A small indoor quadcopter holds its height by air pressure. Gusts from its own rotors reach the pressure sensor under the cover and upset the reading, so the sensor needs a shield.

- The sensor is 2.5 x 2 mm and 0.95 mm high, with its port on top. It sits on the circuit board, 4.5 mm behind the middle and 6.5 mm to the left.
- A radio module ends 5.5 mm ahead of the sensor's centre.
- Free height above the board: 12 mm.
- Slow pressure changes must reach the port; nothing may seal it.
- The shield must stay in place through knocks; it carries no other load.
- 10,000 a year, with very little handwork.

Air has to get through, but slowly. Open-cell foam does that, while closed cells would seal the port.

The piece is a plain pad, 5 mm square and 3 mm thick, with corners of 0.5 mm radius. Centred on the sensor, it overlaps by 1.25 mm on two sides and 1.5 mm on the others. That leaves room for two dots of glue on the board. It also stays 3 mm short of the radio module.

At 3 mm it is about three times as high as the sensor, so it can be pressed down over it and still cover the port. No recess is needed.

A steel-rule die cuts the pad from strip in one stroke. The strip has no adhesive film, because a film would close the port.

CAD program (FreeCAD, mm):

```python
"""Barometer foam. The origin is on the board's top face at the sensor's centre, not at the board's middle; z points up."""

import FreeCAD as App
import Part
from FreeCAD import Vector

FOAM_W = 5
FOAM_T = 3
FOAM_R = 0.5

foam = Part.makeBox(FOAM_W, FOAM_W, FOAM_T, Vector(-FOAM_W / 2, -FOAM_W / 2, 0))
upright_edges = [e for e in foam.Edges if abs(e.BoundBox.ZLength - FOAM_T) < 0.01]
foam = foam.makeFillet(FOAM_R, upright_edges)

result = foam
Part.show(result)
```
